This member ties three groups of a small test boat together along its starboard side: water channel, deck and battery box. Datum: x from the centre line, y forward from the push rod, z from the deck's underside.

- Channel wall: inner face x = 44, 6 mm thick, top edge at z = −2.5, but rising above the deck behind y = 84. It ends at y = 380. A notch in its top edge, 16 mm long about y = 285 and 9 mm deep, clears the deck screw and its nut. Two M4 screws come through it from outside at y = 96 and 360, z = −12. Once the boat is built, no spanner reaches the inner end of the after one.
- Deck: M3 screws at x = 50.5, y = 285 and 400. The deck ends at y = 415.
- Battery box: rests at z = 0 on M3 screws at x = 50.5, y = 522 and 682.
- A retrieving line is tied on near the bow.
- Loads on this side: 24 N down at y = 593, and 16 N down at y = 96.
- Fresh water, outdoors. Five a year.

The interfaces ask for a horizontal face under deck and box and an upright face against the wall. A standard aluminium angle, 15 × 20 × 2 mm, has both, so the part is sawn to 604 mm and drilled.

It runs from y = 86, just ahead of the wall's step, to y = 690. The 20 mm leg hangs inside the wall, and the 15 mm flange passes over the wall's edge with 0.5 mm to spare.

Ahead of the last deck screw it is a cantilever. There 24 N × 193 mm = 4,630 N mm. With the screw hole taken out, the section has 2,390 mm⁴ and its far edge is 12.9 mm off, so the stress is 25 MPa, which is low for 6063-T6.

Four 3.4 mm holes in the flange take the M3 screws. Two 5.4 mm holes in the leg take self-clinching M4 nuts, so both screws can be turned from outside alone. A 6 mm hole, 20 mm from the forward end, takes the line.

The part in FreeCAD (millimetres):

```python
"""Starboard rail.

The origin is the angle's heel at its after end: x = 42, y = 86, z = 0 from the brief's datum.
The names in _Z count from the channel's foot, 140 below the deck's underside.
"""

import FreeCAD as App
import Part
from FreeCAD import Vector

CLEAR = {3: 3.4, 4: 4.5, 5: 5.5}
HULL_H = 70
KEEL_Z = 70
DECK_Z = KEEL_Z + HULL_H
CHANNEL_W = 100
WALL_T = 6
INSIDE_W = CHANNEL_W - 2 * WALL_T
WALL_FORE_Y = 380
RAIL_W, RAIL_H, RAIL_T = 15, 20, 2  # aluminium angle
RAIL_X, RAIL_Y, RAIL_L = INSIDE_W / 2 - RAIL_T, 86, 604
RAIL_BOLT_X = INSIDE_W / 2 + (RAIL_W - RAIL_T) / 2
WALL_BOLT_Y, WALL_BOLT_Z = (96, WALL_FORE_Y - 20), 128
LINE_HOLE_D, LINE_HOLE_Y = 6, RAIL_Y + RAIL_L - 20  # for the line on which the boat is run and fetched back
CLINCH_HOLE = 5.4  # for an M4 self-clinching nut
DECK_Y = 200
DECK_L = 215
TAPE_W = 75
DECK_BOLT_Y = (DECK_Y + TAPE_W + 10, DECK_Y + DECK_L - 15)
BOX_L = 148
BOX_Y = 602
EAR_L = 12
BOX_BOLT_Y = (BOX_Y - (BOX_L + EAR_L) / 2, BOX_Y + (BOX_L + EAR_L) / 2)

flange = Part.makeBox(RAIL_W, RAIL_L, RAIL_T, Vector(0, 0, -RAIL_T))
web = Part.makeBox(RAIL_T, RAIL_L, RAIL_H, Vector(0, 0, -RAIL_H))
angle = flange.fuse(web).removeSplitter()

holes = [
    Part.makeCylinder(CLEAR[3] / 2, RAIL_T, Vector(RAIL_BOLT_X - RAIL_X, y - RAIL_Y, -RAIL_T))
    for y in DECK_BOLT_Y + BOX_BOLT_Y
]
for y, d in [(y, CLINCH_HOLE) for y in WALL_BOLT_Y] + [(LINE_HOLE_Y, LINE_HOLE_D)]:
    holes.append(Part.makeCylinder(d / 2, RAIL_T, Vector(0, y - RAIL_Y, WALL_BOLT_Z - DECK_Z), Vector(1, 0, 0)))
angle = angle.cut(holes)

result = angle
Part.show(result)
```
